The tail of our shopping robot needs a panel for the switch and the sockets, which also holds the rear edges of the covers. 40 a year, one each; indoors, worked by hand.

Datum: the panel's outer face, which leans forward 8°; seen from behind, x right, y up from a point 40 mm above the ground.

- Chassis: level floor at y −9, which ends 10 mm ahead of the outer face; side walls' ends at x ±170 to 173, which meet the panel from y 44 up to y 112 and stand back from it below that.
- Covers lie on the outer face: M4 at x ±164, y 55 and 105; M5 at x ±187, y 59. The rear cover's notch for the switch and the sockets runs from x −81 to 34, up to y 84; the panel closes it from inside and laps 3 mm behind its edges.
- Main switch, 22 mm, at (−22, 38), its two M4 screws 19 to each side; charge socket, 16 mm, (20, 38); fuse holders, 12 mm, (20, 14) and (−66, 38).
- Distance sensor: two 13 mm sleeves at x ±11.5, y 72.
- Fan duct, 80 across, blows out at (80, 70).
- The electronics box's lid, 310 wide, is lifted until its lower edge is at y 93, then drawn out rearward.

The lid and the duct need most of the area open, so the panel is a low sill with three parts standing on it. It is 3 mm S235, laser cut and bent once, then welded and powder coated.

The sill ends at y 10. Two posts begin at x ±156, so the 310 mm lid passes through 312 mm. They cover the ends of the chassis walls, where they are welded, and carry the M4 self-clinching nuts. Ears reach out to x ±196 for the M5 ones.

Between the posts stands an island from x −84 to 37 for switch, socket, fuses and sensor. It ends at y 87, below the raised lid, and stays 3 mm beside the duct. A 22 mm foot folds forward onto the chassis floor, so the panel stands at its 8° lean for welding.

The model, in CadQuery:

```python
"""Rear panel, as it stands on the robot: the origin lies on the ground, 199 mm ahead of the datum; x runs to the left as seen from behind, y to the rear, z up. The plane PANEL has the datum's own x and y."""

import math
import cadquery as cq

SIDES = (-1, 1)
CLEAR = {2: 2.4, 2.5: 2.9, 3: 3.4, 4: 4.5, 5: 5.5, 6: 6.6, 8: 9}  # ISO 273, medium
CLINCH = {3: (4.2, 6.3, 1.5), 4: (5.4, 7.9, 2), 5: (6.4, 8.7, 2), 6: (8.7, 11, 4)}  # self-clinching nuts: shank, body, height


def sin(degrees):
    return math.sin(math.radians(degrees))


def cos(degrees):
    return math.cos(math.radians(degrees))


def tan(degrees):
    return math.tan(math.radians(degrees))


def pairs(*spots):
    """Each spot on the left and on the right."""
    return [(side * x, y) for x, y in spots for side in SIDES]


SKIRT_Z = 40
SHELL_WALL = 3
TAIL_LEAN = 8
TAIL = cq.Plane((0, 202, SKIRT_Z), (-1, 0, 0), (0, cos(TAIL_LEAN), sin(TAIL_LEAN)))  # the flat of the tail
COVER_SCREWS, TAIL_SCREWS = pairs((164, 55), (164, 105)), pairs((187, 59))  # in TAIL
SWITCH_NOTCH = (-81, 34, 84, 8)  # in TAIL: its two sides, top and corner
RANGER_PITCH, SLEEVE_D = 23, 13
STEEL, STEEL_R = 3, 3  # sheet and inner bend radius
TRAY_Z, WALL_X = 28, 173  # the tray's underside and the outer face of its walls
FLOOR_Z = TRAY_Z + STEEL
PANEL_HALF, PANEL_FOOT, PANEL_SILL, PANEL_POST, PANEL_LAP = 164, 22, 10, 156, 3  # the box's lid comes out over the sill, between two posts
PANEL_EDGE = [(PANEL_HALF, -30), (PANEL_HALF, 2), (WALL_X - 1, 10), (WALL_X - 1, 42), (196, 42), (196, 76), (WALL_X + 1, 88), (WALL_X + 1, 116), (PANEL_POST, 116), (PANEL_POST, PANEL_SILL)]  # in TAIL
MAIN_SWITCH_AT, CHARGE_SOCKET_AT, CHARGE_FUSE_AT, BOARD_FUSE_AT = (-22, 38), (20, 38), (20, 14), (-66, 38)  # in TAIL
PANEL = cq.Plane(TAIL.origin - TAIL.zDir * SHELL_WALL, TAIL.xDir, TAIL.zDir)
TAIL_RANGER = (0, 72)  # in TAIL; looks back and 8 degrees up, over the main switch


def outline(points, radii):
    """A polygon, its corners rounded by radii, one for each."""
    sketch = cq.Sketch().polygon(points + points[:1])
    for point, r in zip(points, radii):
        if r:
            sketch = sketch.vertices(cq.selectors.NearestToPointSelector((*point, 0))).fillet(r).reset()
    return sketch


def beside(spot, distance):
    """Two places, left and right of spot."""
    return [(spot[0] + side * distance, spot[1]) for side in SIDES]


def face(z):
    return PANEL.origin.y - (z - PANEL.origin.z) * tan(TAIL_LEAN)


left, right, top, corner = SWITCH_NOTCH
island = [(right + PANEL_LAP, PANEL_SILL), (right + PANEL_LAP, top + PANEL_LAP), (left - PANEL_LAP, top + PANEL_LAP), (left - PANEL_LAP, PANEL_SILL)]  # for the switch, the socket, the fuses and the ranger
radii = [0, 0, 0, 3, 6, 6, 3, 3, 3, 3]

# the section of the bent sheet
across = STEEL / cos(TAIL_LEAN)
section = outline(
    [
        (face(FLOOR_Z) - PANEL_FOOT, FLOOR_Z),
        (face(FLOOR_Z), FLOOR_Z),
        (face(200), 200),
        (face(200) - across, 200),
        (face(FLOOR_Z + STEEL) - across, FLOOR_Z + STEEL),
        (face(FLOOR_Z) - PANEL_FOOT, FLOOR_Z + STEEL),
    ],
    [0, STEEL_R + STEEL, 0, 0, STEEL_R, 0],
)
blank = outline(
    PANEL_EDGE + island + [(-x, y) for x, y in PANEL_EDGE[::-1]],
    radii + [3, corner, corner, 3] + radii[::-1],
)

panel = (
    cq.Workplane("YZ")
    .placeSketch(section)
    .extrude(200, both=True)
    .intersect(cq.Workplane(PANEL).placeSketch(blank).extrude(40, both=True))
)
panel = (
    panel.copyWorkplane(cq.Workplane(PANEL))
    .pushPoints(COVER_SCREWS)
    .hole(CLINCH[4][0], STEEL)
    .pushPoints(TAIL_SCREWS)
    .hole(CLINCH[5][0], STEEL)
    .pushPoints([CHARGE_FUSE_AT, BOARD_FUSE_AT])
    .hole(12.3, STEEL)  # holders for 5 x 20 fuses
    .pushPoints([MAIN_SWITCH_AT])
    .hole(22.3, STEEL)
    .pushPoints(beside(MAIN_SWITCH_AT, 19))
    .hole(CLEAR[4], STEEL)
    .pushPoints([CHARGE_SOCKET_AT])
    .hole(16.2, STEEL)  # GX16
    .pushPoints(beside(TAIL_RANGER, RANGER_PITCH / 2))
    .hole(SLEEVE_D, STEEL)
)

result = panel
```
